- Keeps water and grit from a robot's tyre off the motor driver and leads beside it.
- Datum: base centre on the floor, front -y, right -x, mm. The same piece, turned half round, serves the rear left wheel: 120 a year.
- Tyre Ø140 x 46, centre (-160,-175,70); it rises 6 and drops 4.
- Wheel carrier: inner face at x -100, rear end at y -129, moving with the wheel.
- Motor lead, Ø6, leaves the carrier inward at y -175, z 70.
- Driver begins at y -75 and x -66 to -98.
- Plate above: underside at z 160, M4 threads at (-125,-108) and (-175,-108).
- Plate below: top at z 34.
- No load but spray and vibration.

Only 30 mm lie between tyre and driver, so a thin sheet does it: 1 mm aluminium, laser cut and folded twice.

The main wall stands at y -99, with 5 mm to the tyre. It runs from x -94 to -196, past the tyre's outer face. A wing 60 mm long turns forward beside the carrier, also 5 mm clear of it, and ends at y -159, short of the motor lead.

The lower edge at z 38 stays 4 mm off the plate, so the guard can go on with the upper plate and touches nothing below. A 16 mm flange along the top takes the two M4 screws. It starts 8 mm from the upright corner, and the wing stops 4 mm below the top, so the two bends never meet and the blank folds without tearing.

The part in FreeCAD (millimetres):

```python
"""Right wheel guard."""

import FreeCAD as App
import Part
from FreeCAD import Vector

CLEAR = {3: 3.4, 4: 4.5, 5: 5.5, 6: 6.6, 8: 9}  # clearance holes, ISO 273 medium
TOP_Z = 160
GUARD_X, GUARD_Y, GUARD_H, GUARD_T = (94, 196), 99, 122, 1  # between each wheel and the leads
GUARD_WING, GUARD_FLANGE, GUARD_SCREW_XS = 60, 16, (125, 175)
CORNERS = [(1, -1), (-1, -1), (1, 1), (-1, 1)]  # front left, front right, rear left, rear right
GUARD_SCREWS = [(sx * x, sy * (GUARD_Y + GUARD_FLANGE / 2 + GUARD_T)) for sx, sy in CORNERS for x in GUARD_SCREW_XS]


def folded(corners, t, r):
    """The section of a sheet with one square fold: its outside runs through the three corners."""
    start, bend, end = [Vector(*c) for c in corners]
    u = (start - bend).normalize()
    v = (end - bend).normalize()
    centre = bend + (u + v) * (r + t)
    middle = (u + v).normalize()
    outer = [centre - v * (r + t), centre - middle * (r + t), centre - u * (r + t)]
    inner = [centre - u * r, centre - middle * r, centre - v * r]
    return Part.Face(Part.Wire([
        Part.LineSegment(start, outer[0]).toShape(),
        Part.Arc(*outer).toShape(),
        Part.LineSegment(outer[2], end).toShape(),
        Part.LineSegment(end, end + u * t).toShape(),
        Part.LineSegment(end + u * t, inner[0]).toShape(),
        Part.Arc(*inner).toShape(),
        Part.LineSegment(inner[2], start + v * t).toShape(),
        Part.LineSegment(start + v * t, start).toShape(),
    ]))


def make_left_wheel_guard():
    """Hangs from the top plate at the front left wheel; turned round, it serves the rear right."""
    inner, outer = GUARD_X
    z = TOP_Z - GUARD_H
    wall = folded([(outer, -GUARD_Y, z), (inner, -GUARD_Y, z), (inner, -GUARD_Y - GUARD_WING, z)], GUARD_T, GUARD_T)
    guard = wall.extrude(Vector(0, 0, GUARD_H - 4 * GUARD_T))
    flange = folded(
        [(outer, -GUARD_Y, TOP_Z - 8), (outer, -GUARD_Y, TOP_Z), (outer, -GUARD_Y - GUARD_FLANGE, TOP_Z)],
        GUARD_T, GUARD_T)
    guard = guard.fuse(flange.extrude(Vector(inner + 8 - outer, 0, 0))).removeSplitter()
    for x, y in GUARD_SCREWS[:2]:
        guard = guard.cut(Part.makeCylinder(CLEAR[4] / 2, GUARD_T, Vector(x, y, TOP_Z - GUARD_T)))
    return guard


left = make_left_wheel_guard()

right = left.mirror(Vector(0, 0, 0), Vector(1, 0, 0))

result = right
Part.show(result)
```
